This short horizontal arm carries a wall lamp's upright post in front of its backplate, and leads the wires through. Datum: the plate's outer face.

- Behind the datum: 1.2 mm plate and a 3 mm steel washer, both with a 12.2 mm hole. The joint to the washer is made from behind, and must also stand twisting without play.
- In front: the post has a flat-bottomed seat, 13.5 mm across, whose floor is 21.5 mm from the datum. Its joint is permanent too.
- A wire braid of 4.6 mm slides through when the lamp is moved.
- Load: 18 N m, as bending with the lamp's arm straight out, or as twist with it aside.
- Visible, painted with its neighbours; dry rooms.
- Quantity: 20,000 a year.

Both ends are joined for good, one by welding, so the steel is plain S235 and not a leaded free-cutting grade. The part is turned from bar.

A 12 mm tail, 8.5 long, passes through plate and washer and stands 4.3 mm out behind them, which leaves room for a fillet weld all round. The shoulder at the datum sets the post's distance. The body is 13.42 mm across and 21.5 long; its 0.08 mm of play in the seat lets silver braze run in.

The bore is 6 mm, with 0.6 mm chamfers at both ends for the braid. The tail is the weakest section: its modulus is 159 mm³, so 18 N m gives 113 MPa in bending and half that in twist, against a yield of 235. A chamfer on the tail leads it into the holes.

The model, in FreeCAD:

```python
"""Stub. Its shoulder is at z = 0, with the tail below."""

import FreeCAD as App
import Part
from FreeCAD import Vector

LEAD_IN = 0.6
PLATE_H = 25
STUB_D = 13.5
TAIL_D = 12
TAIL_L = 8.5
STUB_SEAT = 4.5
WIRE_BORE = 6
BRAZE_PLAY = 0.08
POST_X = 51

stub_h = POST_X - STUB_SEAT - PLATE_H

tail = Part.makeCylinder(TAIL_D / 2, TAIL_L, Vector(0, 0, -TAIL_L))
tail_end = [e for e in tail.Edges if abs(e.CenterOfMass.z + TAIL_L) < 1e-4]
tail = tail.makeChamfer(LEAD_IN, tail_end)

stub = Part.makeCylinder((STUB_D - BRAZE_PLAY) / 2, stub_h).fuse(tail)
stub = stub.cut(Part.makeCylinder(WIRE_BORE / 2, stub_h + TAIL_L + 2, Vector(0, 0, -TAIL_L - 1)))
bore_rims = [
    e
    for e in stub.Edges
    if isinstance(e.Curve, Part.Circle) and abs(e.Curve.Radius - WIRE_BORE / 2) < 1e-4
]
stub = stub.makeChamfer(LEAD_IN, bore_rims)

result = stub
Part.show(result)
```
